Each finger of a child's prosthetic hand ends in an outer link that hooks round handles and bottles. Four per hand make 200 a year. All sizes are from its pivot.

- Inner link: a 6 mm tongue on a 5 mm pin, rounded and reaching up to 7.5 mm from the pivot. Its underside is flat, 6.5 mm below the pivot. Its shoulders are 14 mm wide and stand upright, 4.2 mm toward the hand and 5.6 to 7.5 mm up.
- Movement: open at 15° below the link's line, closing by 60°, with a firm stop at both ends.
- A 1 mm cord arrives 3.1 mm below the pivot and closes the joint; a 1.5 mm elastic arrives 4.8 mm above and opens it. Both end in this part, where a parent can retie them.
- Fingers stand 21 mm apart, pin heads included.
- There is no further joint, yet the finger must curl round a 22 mm bar.
- Loads: 100 N on the cord, and knocks, 32 mm from the pivot, of 30 N from below and 20 N from the side.

With no further joint to curl it, the bar has a fixed 36° bend, 31 mm from the pivot. It is 15 mm wide, which leaves room for pin heads between neighbours.

A fork with a 6.4 mm slot straddles the tongue, and its cheeks are 4.3 mm thick for the sideways knock. The fork's upper corners, cut at 75° to its back, lie flat on the link's shoulders as the opening stop. Two chins in the slot meet the tongue's flat underside after 60°, one on each side of the cord.

The slot is open below, so the cord can leave the pivot as the joint bends. Its lever grows from about 5 to 10 mm and the tip hooks harder round its load.

Both cords come up through one 3.4 mm well in the back and share a knot there.

It is printed in ABS on its back. The teeth, 0.6 mm high and 2 mm apart, then form on top, clear of supports. Both cheeks are drilled to 5.1 mm in one pass, so they line up.

The model, in CadQuery:

```python
"""Fingertip."""

from math import cos, radians, sin, tan
import cadquery as cq

TIP_SHANK = 31
TIP_DROOP = 15
TIP_TRAVEL = 60
DIGIT_BORE = 5.1  # close, so that index and thumb don't give way sideways in the pinch
LEAD_IN = 0.4
PASSAGE_D = 2.2
TENDON_Z, ELASTIC_Z = -3.1, 4.8  # from the line of a digit's pivots
CORD_GROOVE_W = 2.4  # the tendon's open way, between the chins and on to its tunnel
TURN_R = 3.5
MOUTH_TURN = 60
DIGIT_W = 15
DIGIT_BOTTOM = -6.5
SLOT_W = 6.4
SLOT_R = 7.9
FORK_R = 6.5
SHOULDER_BACK = 4.2
TIP_MOUTH = 14
TIP_TOP, TIP_BEND, BEND_FACET, TIP_CHAMFER, PAD_R = 7, 36, 2.4, 2.2, 3.8
TIP_ROWS = [(7, 14.6, 0, 12.8, 4.8), (15, 13.6, 0, 12.4, 4.6), (18, 12, 0.2, 10.6, 4.4), (20, 8, 1, 8, 3.2)]  # past the bend: width, back, pad, pad radius
FORK_END, CHANNEL_END, CHANNEL_W = 4.5, 14, 2.6
CHIN_FROM, CHIN_TOP = 2.8, -2  # the closing stop in the fork's slot
WELL_AT, WELL_D, WELL_DEPTH = 7.5, 3.4, 9.4
TOOTH_D, TOOTH_H, TOOTH_PITCH, TOOTH_ANGLES = 1.9, 0.6, 2, (0, 28, 56)
TOOTH_ROWS = 7
SHANK_TOOTH_ROWS = 5
SHANK_TEETH_FROM = 5.5
SHANK_TEETH_Y = [(k - 1.5) * TOOTH_PITCH for k in range(4)]


def between(a, b, share):
    return a + (b - a) * share


def across(x):
    """The place square to the limb at x, drawn in (y, z)."""
    return cq.Location(cq.Plane.named("YZ", (x, 0, 0)))


def passage(*points, d=PASSAGE_D, radius=TURN_R):
    """A cord's tunnel through points, with rounded turns."""
    way = cq.Wire.makePolygon([cq.Vector(point) for point in points])
    if len(points) > 2:
        way = way.fillet(radius)
    start = cq.Plane(origin=points[0], normal=cq.Vector(points[1]) - cq.Vector(points[0]))
    return cq.Workplane(start).circle(d / 2).sweep(way)


def tunnel_mouth(x, way):
    """A digit's tendon tunnel curves down where it opens toward way * X, so that its floor ends in a round."""
    return [(x + way * TURN_R / tan(radians(MOUTH_TURN)), 0, TENDON_Z - TURN_R), (x, 0, TENDON_Z)]


def pivot_bore(y0, y1, d):
    """A running bore for a binding post, with a lead-in at both mouths."""
    r, mouth = d / 2, d / 2 + 2 * LEAD_IN
    return (
        cq.Workplane("XY")
        .polyline([(0, y0 - LEAD_IN), (mouth, y0 - LEAD_IN), (r, y0 + LEAD_IN), (r, y1 - LEAD_IN), (mouth, y1 + LEAD_IN), (0, y1 + LEAD_IN)])
        .close()
        .revolve(360, (0, 0, 0), (0, 1, 0))
    )


def drooped(points, angle):
    """Points (x, z) about a pivot, as seen from a piece that droops by angle."""
    c, s = cos(radians(angle)), sin(radians(angle))
    return [(x * c + z * s, z * c - x * s) for x, z in points]


def tip_section(place, width, back, pad, pad_r):
    """A fingertip's section, measured down from its back: chamfered above, round below."""
    half = width / 2
    side = [(half, -pad), (half, -back - TIP_CHAMFER), (half - TIP_CHAMFER, -back)]
    corners = side + [(-y, z) for y, z in reversed(side)]
    return (
        cq.Sketch()
        .polygon(corners + corners[:1])
        .vertices("not <Y")
        .fillet(1)
        .reset()
        .vertices("<Y")
        .fillet(pad_r)
        .reset()
        .moved(place)
    )


def tip_bend(shank):
    """The frame on a fingertip's back at its bend; the end lies toward -X."""
    return cq.Location((-shank, 0, TIP_TOP), (0, 1, 0), -TIP_BEND)


def well(shank, depth):
    """A point on the axis of the hole in which both cords are knotted."""
    return (tip_bend(shank) * cq.Location((-WELL_AT, 0, -depth))).toTuple()[0]


def tooth_seats(shank, rows):
    """Rows of places round the pad, and on along the underside of the shank."""
    for row in range(rows):
        at = TIP_ROWS[0][0] + (row - 0.5) * TOOTH_PITCH
        a, b = next((a, b) for a, b in zip(TIP_ROWS, TIP_ROWS[1:]) if at <= b[0])
        _, width, _, pad, r = (between(u, v, (at - a[0]) / (b[0] - a[0])) for u, v in zip(a, b))
        yield tip_bend(shank) * cq.Location((-at, 0, -pad), (1, 0, 0), 180)
        for side in (-1, 1):
            for angle in TOOTH_ANGLES:
                centre = cq.Location((-at, side * (width / 2 - r), r - pad), (1, 0, 0), 180 + side * angle)
                yield tip_bend(shank) * centre * cq.Location((0, 0, r))
    for row in range(SHANK_TOOTH_ROWS):
        for y in SHANK_TEETH_Y:
            yield cq.Location((SHANK_TEETH_FROM + row * TOOTH_PITCH - shank, y, DIGIT_BOTTOM), (1, 0, 0), 180)


shank = TIP_SHANK

height, bend = TIP_TOP - DIGIT_BOTTOM, tip_bend(shank)
lean = radians(TIP_BEND / 2)
drop = BEND_FACET / 2 * tan(lean)
mitre = bend * cq.Location((0, 0, 0), (0, 1, 0), TIP_BEND / 2)
horn = drooped([(SHOULDER_BACK, 0), (SHOULDER_BACK, height)], TIP_DROOP)

sections = [
    tip_section(cq.Location((SLOT_R, 0, TIP_TOP)) * across(0), DIGIT_W, 0, height, PAD_R),
    *[tip_section(mitre * across(way * BEND_FACET / 2), DIGIT_W, drop, drop + height / cos(lean), PAD_R) for way in (1, -1)],
    *[tip_section(bend * across(-at), *sizes) for at, *sizes in TIP_ROWS],
]
part = cq.Workplane("XY").placeSketch(*sections).loft(ruled=True)

# Round end of the fork, with the horns that stop on the link's shoulders
fork_end = (
    cq.Workplane("XZ")
    .polyline([(1, -height), (height, -height), (height, height), horn[1], horn[0], (1, 0)])
    .close()
    .extrude(DIGIT_W, both=True)
    .cut(cq.Workplane("XZ").circle(FORK_R).extrude(2 * DIGIT_W, both=True))
)
part = part.cut(fork_end)

# Fork slot
slot = (
    cq.Workplane("XZ")
    .circle(SLOT_R)
    .extrude(SLOT_W / 2, both=True)
    .union(cq.Workplane("XY").box(2 * SLOT_R, SLOT_W, height).translate((0, 0, -height / 2)))
    .union(cq.Workplane("XY").box(height, SLOT_W, height, centered=(False, True, False)).translate((-FORK_END, 0, 0)))
)
part = part.cut(slot)

# Closing stop: a chin on each side of the tendon meets the underside of the link's tongue
near, far = drooped([(CHIN_FROM, DIGIT_BOTTOM), (SLOT_R, DIGIT_BOTTOM)], TIP_DROOP + TIP_TRAVEL)
foot = (between(near[0], far[0], (DIGIT_BOTTOM - near[1]) / (far[1] - near[1])), DIGIT_BOTTOM)
for side in (-1, 1):
    chin = (
        cq.Workplane("XZ", origin=(0, side * (SLOT_W + CORD_GROOVE_W) / 4, 0))
        .polyline([(-SLOT_R, CHIN_TOP), (-SLOT_R, DIGIT_BOTTOM), foot, near])
        .close()
        .extrude((SLOT_W - CORD_GROOVE_W) / 4, both=True)
    )
    part = part.union(chin)

# Both cords' channels and tunnels, and the knot well. The tendon's lever grows to 10 mm as the joint bends, so the tip hooks round its load
tendon_channel = (
    cq.Workplane("XY")
    .box(TIP_MOUTH, CORD_GROOVE_W, height, centered=(False, True, False))
    .translate((-TIP_MOUTH, 0, TENDON_Z - height))
)
elastic_channel = (
    cq.Workplane("XY")
    .box(CHANNEL_END, CHANNEL_W, height, centered=(False, True, False))
    .translate((-CHANNEL_END, 0, ELASTIC_Z - CHANNEL_W / 2 - 0.2))
)
part = (
    part.cut(tendon_channel)
    .cut(elastic_channel)
    .cut(passage(well(shank, -1), well(shank, WELL_DEPTH), d=WELL_D))
    .cut(passage((1 - CHANNEL_END, 0, ELASTIC_Z), well(shank, WELL_DEPTH / 3)))
    .cut(passage(*tunnel_mouth(-TIP_MOUTH, 1), well(shank, WELL_DEPTH - PASSAGE_D)))
)

# Grip teeth, half sunk in the pad
tooth = cq.Solid.makeCone(TOOTH_D / 2, TOOTH_D / 5, 2 * TOOTH_H, pnt=cq.Vector(0, 0, -TOOTH_H))
teeth = cq.Workplane("XY").newObject([tooth.moved(seat) for seat in tooth_seats(shank, TOOTH_ROWS)])
part = part.union(teeth)

part = part.cut(pivot_bore(-DIGIT_W / 2, DIGIT_W / 2, DIGIT_BORE))

result = part
```
